- Works two roller switches at the ends of a lifter's 40 mm stroke, each about 2 mm before the stop.
- X and Y are from the cylinder's axis. Z is from the end face of the rod that carries the cam, positive to the rear.
- That rod: 5 mm, at (0, 16.5), with an M3 thread in its end.
- A fixed 6 mm tube at (-17, 0) may steady the cam.
- Stay clear of the 23 mm barrel, a 47 mm cover, and M4 screws at (-15.6, 9) and (15.6, -9). The switches' bodies, rail and screws take the room below Y = -10.9, from X = -20.5 to -1.7.
- Rollers: 4.8 mm, at Y = -17.7. Their tips point to +X, free at X = 7.8, and trip when pushed back to 6.2. At its trip point the front roller's axis is at Z = -16.2 with the lift at its front stop; the rear one is at +1.2 at the rear stop.
- Side force: 1 N.
- Make 300 a year.

The cam has to reach from the rod on one side of the barrel to the rollers on the other. A horseshoe does that: 24 mm inside, 30.6 outside, open toward the switches. I mill its outline from a 6061 block, then the ramps from the lug's side.

The lug's face at X = 5.1 pushes each roller about 1 mm past its trip point. Ramps of 40°, 4 mm long, start at both ends. With the cam reaching from Z = -20 to +5, each switch trips 2 mm before its stop.

The rod enters a hole 20 mm deep and meets a 5 mm floor, onto which the M3 screw clamps it. One screw alone would let the cam swing, so a boss carries a bronze bush, 10 mm long, that slides on the fixed tube. That boss runs whole from face to face. The bush sits flush with the rear face, so a window from 9 to 20 mm behind the front face would leave it only 5 mm of boss, and half its length would hang free; the whole boss holds all 10 mm. The lug's corner stays 0.8 mm inside the cover.

The part in OpenSCAD (millimetres):

```openscad
// Switch cam. z = 0 is its front face, which lies at the brief's Z = -20.

$fn = 96;

TUBE_X = -17;
CAM_L = 25;
CAM_BORE = 24;
CAM_D = 30.6;
CAM_BOSS_R = 5.5;
CAM_LIMB_X = -8.5;
CAM_LIMB_Y = -9.5;
CAM_FACE_X = 5.1;
CAM_LUG_X = 11;
CAM_LUG_Y = -19.8;
CAM_RAMP_L = 4;
CAM_RAMP_ANGLE = 40;
CAM_FILLET = 5.3;
CAM_BUSH_D = 8;  // the bush is 10 long and flush with the rear face; the boss stays whole round it
TAIL_Y = 16.5;
TAIL_D = 5;
TAIL_BOSS_R = 4.5;
TAIL_FLOOR_T = 5;
CAM_HOLE_D = 3.2;

eps = 0.01;

// A horseshoe round the barrel, open toward the switches, with bosses for the fixed tube and the rod that carries the cam.
module cam_sketch() {
    difference() {
        offset(r = -CAM_FILLET) offset(delta = CAM_FILLET) union() {
            circle(d = CAM_D);
            translate([TUBE_X, 0]) circle(CAM_BOSS_R);
            translate([0, TAIL_Y]) circle(TAIL_BOSS_R);
            translate([CAM_FACE_X, CAM_LUG_Y]) square([CAM_LUG_X - CAM_FACE_X, -CAM_LUG_Y]);
        }
        circle(d = CAM_BORE);
        translate([CAM_FACE_X - CAM_D, CAM_LIMB_Y - CAM_D]) square(CAM_D);
        translate([CAM_LIMB_X, -CAM_D]) square([-CAM_LIMB_X, CAM_D]);
    }
}

// The wedge that cuts a ramp into the lug's face, from the end at z inward.
module ramp(z, way) {
    slope = tan(CAM_RAMP_ANGLE);
    translate([0, CAM_LIMB_Y, 0]) rotate([90, 0, 0]) linear_extrude(CAM_D)
        polygon([
            [CAM_FACE_X - eps * slope, z - way * eps],
            [CAM_FACE_X + (CAM_RAMP_L + eps) * slope, z - way * eps],
            [CAM_FACE_X - eps * slope, z + way * (CAM_RAMP_L + eps)]
        ]);
}

difference() {
    linear_extrude(CAM_L) cam_sketch();
    ramp(0, 1);
    ramp(CAM_L, -1);
    translate([TUBE_X, 0, -eps]) cylinder(d = CAM_BUSH_D, h = CAM_L + 2 * eps);
    translate([0, TAIL_Y, -eps]) {
        cylinder(d = CAM_HOLE_D, h = CAM_L + 2 * eps);
        cylinder(d = TAIL_D + 0.2, h = CAM_L - TAIL_FLOOR_T + eps);
    }
}
```
